A gripper turns endlessly about its own axis on this part, which also holds the gripper's motor. Heights are from the gripper's seating face. Two 50 × 65 × 7 bearings fill the ends of the span from 8 to 34 mm below it. Under them a drive gear, bore 50 and 18 mm long, brings up to 44 N m. The motor is 40 mm in diameter, hangs from a face 30 mm below, and has a 22 mm spigot and four M3 threads on a 34 mm circle. Its 10 mm drive line runs up through a 10 × 16 × 8 bush. Right under the bush it has a coupling 14 mm across and 24 mm long.

The gripper's base is 76 mm across, with four 4.5 mm screw holes at the corners of a 36 × 52 mm rectangle and a 25 mm bore, in which a thrust bearing's shim must be backed 5.5 mm above the face. Loads are 10 kg sideways at 275 mm above it, or 400 N straight down. When the fingers are driven open at full torque, their worm also presses the shim down with 6.7 kN, which the gripper's screws must hold. Fifty are needed yearly.

The motor reaches up through the gear into the lower bearing, which leaves little wall: a 41 mm bore inside a 50 mm journal is 4.5 mm. Two keyways 2.5 mm deep leave 2 mm, so I choose 7075, turned, then milled and hard anodised. Two keys share the 44 N m: 44 / 0.025 / 2 = 880 N each, about 29 MPa on the key's side in the spindle, and 49 MPa in the steel gear, where only 1.5 mm of the key bears.

Sideways load makes 28 N m at the upper bearing. With centres 19 mm apart that is about 1.5 kN on the lower bearing, and 1.6 kN on the upper one, which also takes the load itself.

A 54 mm shoulder, 1 mm high, touches only the upper inner ring. Above it a 76 mm flange takes the gripper on four M4 threads. The worm's 6.7 kN pulls each screw with 1.7 kN, less than the 4 kN or so to which an M4 of class 8.8 is tightened. A 24.95 mm pilot rises 5.5 mm to centre it and back the shim, and holds the bush. The motor's screws are sunk 19 mm from above. Below the bearings the journal is 0.05 mm under size, so the gear slides on past a circlip groove, and the circlip then holds it from below.

The part in CadQuery (millimetres):

```python
"""Roll spindle. The gripper's seating face lies at z = 174 and looks up."""

import cadquery as cq

CLEAR = {3: 3.4, 4: 4.5, 5: 5.5, 6: 6.6, 8: 9, 10: 11}  # ISO 273
CAP_HEAD = {3: 5.5, 4: 7, 5: 8.5, 6: 10, 8: 13, 10: 16}  # ISO 4762
SLIP = 0.05  # comes off pilots and plain journals
JOURNAL = 0.01
SHIM = 0.5  # picked at assembly to take the end float out of a bearing pair
LEAD_IN = 0.5
HAND_NECK = 140
HAND_TOP = 166
PALM_Z = 174
ROLL_BEARING = (50, 65, 7)  # 6810
ROLL_HUB_Z = 122
ROLL_KEY = (4, 4, 16)
CLAW_MOTOR_PCD = 34
CLAW_MOTOR_Z = 144
PALM_SCREWS = [(s * 18, t * 26) for s in (-1, 1) for t in (-1, 1)]
FINGER_Z = 35
CLAW_BEARING, CLAW_SPAN, CLAW_BUSH = (10, 24, 9), 20, (10, 16, 8)  # 51100
CLAW_BORE = CLAW_BEARING[1] + 1  # the housing washers centre themselves on the balls

CLAW_END = CLAW_SPAN + CLAW_BEARING[2]
ROLL_KEY_Z = (ROLL_HUB_Z + HAND_NECK) / 2
CLAW_MOTOR_SINK = PALM_Z - CLAW_MOTOR_Z - 11

d, end = ROLL_BEARING[0], ROLL_HUB_Z - 5
pilot, top = CLAW_BORE - SLIP, PALM_Z + FINGER_Z - CLAW_END - SHIM
neck_r, pilot_r, bush_r = (d - SLIP) / 2, pilot / 2, CLAW_BUSH[1] / 2

# Half section as (radius, z), lead-ins included
profile = [
    (20.5, end + LEAD_IN),
    (20.5 + LEAD_IN, end),
    (neck_r - LEAD_IN, end),
    (neck_r, end + LEAD_IN),
    (neck_r, ROLL_HUB_Z - 2.15),
    (23.5, ROLL_HUB_Z - 2.15),
    (23.5, ROLL_HUB_Z),
    (neck_r, ROLL_HUB_Z),
    (neck_r, HAND_NECK),
    ((d + JOURNAL) / 2, HAND_NECK),
    ((d + JOURNAL) / 2, HAND_TOP),
    (27, HAND_TOP),
    (27, HAND_TOP + 1),
    (38, HAND_TOP + 1),
    (38, PALM_Z),
    (pilot_r, PALM_Z),
    (pilot_r, top - LEAD_IN),
    (pilot_r - LEAD_IN, top),
    (bush_r + LEAD_IN, top),
    (bush_r, top - LEAD_IN),
    (bush_r, CLAW_MOTOR_Z + 2.5),
    (11, CLAW_MOTOR_Z + 2.5),
    (11, CLAW_MOTOR_Z + LEAD_IN),
    (11 + LEAD_IN, CLAW_MOTOR_Z),
    (20.5, CLAW_MOTOR_Z),
]
part = cq.Workplane("XZ").polyline(profile).close().revolve(360, (0, 0), (0, 1))

for s in (-1, 1):
    keyway = (
        cq.Workplane("YZ", origin=(s * 22.5, 0, ROLL_KEY_Z))
        .slot2D(ROLL_KEY[2], ROLL_KEY[0], 90)
        .extrude(s * 3.5)
    )
    part = part.cut(keyway)

palm = cq.Workplane("XY", origin=(0, 0, PALM_Z))
part = (
    part.copyWorkplane(palm)
    .polarArray(CLAW_MOTOR_PCD / 2, 45, 360, 4)
    .cboreHole(CLEAR[3], CAP_HEAD[3] + 1, CLAW_MOTOR_SINK, PALM_Z - CLAW_MOTOR_Z)
)
part = part.copyWorkplane(palm).pushPoints(PALM_SCREWS).hole(4, PALM_Z - HAND_TOP)

result = part
```
